Once a laser mirror is aligned, its three adjusting screws must stay put while the gantry shakes. Please design the nut that locks them. The screw is brass, M4 x 0.5, and stands square out of an aluminium plate. The nut tightens down on that plate. Between the plate and the underside of the screw's 8 mm head there are 9 mm, of which the last 1.5 mm has no thread, and the screw needs another 1.5 mm for adjustment.

A spring of 5.2 mm diameter stands 9.1 mm away, centre to centre. The user holds the screw's head with one hand and turns the nut with the other, without tools. Nine per gantry make 2,700 a year.

Without tools the grip decides the diameter. At 9 mm the nut is a little wider than the screw's 8 mm head, so fingers find it underneath, and it still passes the spring with 2 mm to spare.

It is 3 mm thick. On a 0.5 mm pitch that is six full turns of thread, plenty for a finger-tight lock, and 6 mm stay free under the screw's head for adjustment and fingertips. Both rims have 0.4 mm chamfers so that the nut does not dig into the plate.

A round nut needs no milling, but it suits fingers better than a hexagon only if its rim is knurled. On a smooth rim fingers slip on the 2.2 mm of straight width before the nut is properly tight. So it has a straight knurl of 0.5 mm pitch, 9 mm across the crests: 56 V grooves, 0.2 mm deep, which run out in the chamfers and leave the face on the plate smooth. The nut is turned, knurled, tapped and parted from brass bar in one run. Brass on a brass screw is acceptable here, because the nut is turned only when the mirror is aligned.

The part in build123d (millimetres):

```python
"""Lock nut."""

from build123d import *

LOCK_NUT_D = 9
LOCK_NUT_T = 3
KNURL_TEETH, KNURL_DEPTH = 56, 0.2  # straight, 0.5 pitch
Z = Vector(0, 0, 1)
UP_FROM = (Align.CENTER, Align.CENTER, Align.MIN)


def outline(points, plane=Plane.XY):
    """A closed sketch through (x, y) or (x, y, corner radius)."""
    with BuildSketch() as sketch:
        Polygon(*[p[:2] for p in points], align=None)
        for x, y, radius in (p for p in points if len(p) == 3):
            fillet(sketch.vertices().sort_by_distance((x, y, 0))[0], radius)
    face = sketch.face()
    return plane * (face if face.normal_at().Z > 0 else -face)


def turned(points):
    """Revolves (radius, z) about Z."""
    revolve(outline(points, Plane.XZ), Axis.Z)


def bar(d, z0, z1, edge=0.5):
    turned([(0, z0), (d / 2 - edge, z0), (d / 2, z0 + edge), (d / 2, z1 - edge), (d / 2 - edge, z1), (0, z1)])


def hole(at, way, d, depth):
    with Locations(Plane(origin=at, z_dir=way)):
        Cylinder(d / 2, depth, align=UP_FROM, mode=Mode.SUBTRACT)


with BuildPart() as part:
    bar(LOCK_NUT_D, 0, LOCK_NUT_T, 0.4)
    # the knurl's V grooves, cut by the corners of square bars; a crest lies on the X axis
    with PolarLocations(LOCK_NUT_D / 2, KNURL_TEETH, 180 / KNURL_TEETH):
        Box(KNURL_DEPTH * 2 ** 0.5, KNURL_DEPTH * 2 ** 0.5, LOCK_NUT_T, rotation=(0, 0, 45), align=UP_FROM, mode=Mode.SUBTRACT)
    hole((0, 0, 0), Z, 4, LOCK_NUT_T)

result = part.part
```
